Two fittings screw into a drone's spray tank, one to draw the liquid off at the lowest point and one to sense its level. Each needs a threaded seat in the thin wall.

- Tank: HDPE, 2.5 mm wall, with a 26 mm opening in a flat at least 38 mm across.
- Both fittings: M20 x 1.5 male thread and a 29 mm flange, over a flat gasket 20 x 28 x 2 mm, squeezed to 1.6 mm.
- The level switch's thread is 18 mm long. Its sensing tip, beyond the thread, must stand free in the liquid.
- No lip may hold back the last of the liquid.
- The outlet is unscrewed often, to clean its filter. The outlet's thread runs from 2.4 to 13 mm beyond its flange.
- Crop chemicals; 240 a year.

A 2.5 mm wall holds less than two turns of this thread, so the seat is a separate boss. It is turned from HDPE rod, the tank's own material, and spin-welded on.

A 25.8 mm pilot centres it in the opening with 0.2 mm of play while it spins. The weld melts away about 0.5 mm and the boss sinks by as much, so a pilot as long as the wall is thick would end 0.5 mm proud of the tank's inside, a lip round the outlet. The flange therefore has 0.5 mm to melt on its weld side, 3.5 mm in all, which leaves 2 mm of pilot; once welded, the pilot ends flush, and the sizes below hold. The weld is under a 36 mm flange, which fits the flat.

The boss stands 14 mm out and is tapped right through, 16.5 mm in all. With the gasket squeezed, the switch's thread reaches 16.4 mm in, so it ends level with the inner wall and the tip stands in the liquid. The outlet takes up 10.6 mm of the thread, seven turns, which suits frequent unscrewing in soft plastic.

The body is 29 mm across, with 4.5 mm round the thread. Its chamfered end leaves a 28 mm face, the gasket's own size.

CAD program (CadQuery, mm):

```python
"""Tank boss."""

import cadquery as cq

LEAD_IN = 0.5
TANK_WALL = 2.5
WELD_T = 3
WELD_MELT = 0.5  # melts away under the flange; once welded, z = 0 lies on the tank's outside
BOSS_FLANGE = 36
BOSS_D = 29
BOSS_H = 14
BOSS_THREAD = 20
BOSS_HOLE = 26
PILOT_PLAY = 0.2


def turned(*profile):
    """Revolves a profile of (diameter, z) about z; it is closed along the axis."""
    points = [(0, profile[0][1]), *[(d / 2, z) for d, z in profile], (0, profile[-1][1])]
    return cq.Workplane("XZ").polyline(points).close().revolve(360, (0, 0), (0, 1))


def pilot(hole):
    d = hole - PILOT_PLAY
    return [(d - 2 * LEAD_IN, -TANK_WALL), (d, LEAD_IN - TANK_WALL), (d, -WELD_MELT)]


BOSS_PROFILE = [(BOSS_FLANGE, -WELD_MELT), (BOSS_FLANGE, WELD_T), (BOSS_D, 2 * WELD_T), (BOSS_D, BOSS_H - LEAD_IN), (BOSS_D - 2 * LEAD_IN, BOSS_H)]

boss = (
    turned(*pilot(BOSS_HOLE), *BOSS_PROFILE)
    .faces(">Z")
    .workplane()
    .hole(BOSS_THREAD)  # M20 x 1.5
)

result = boss
```
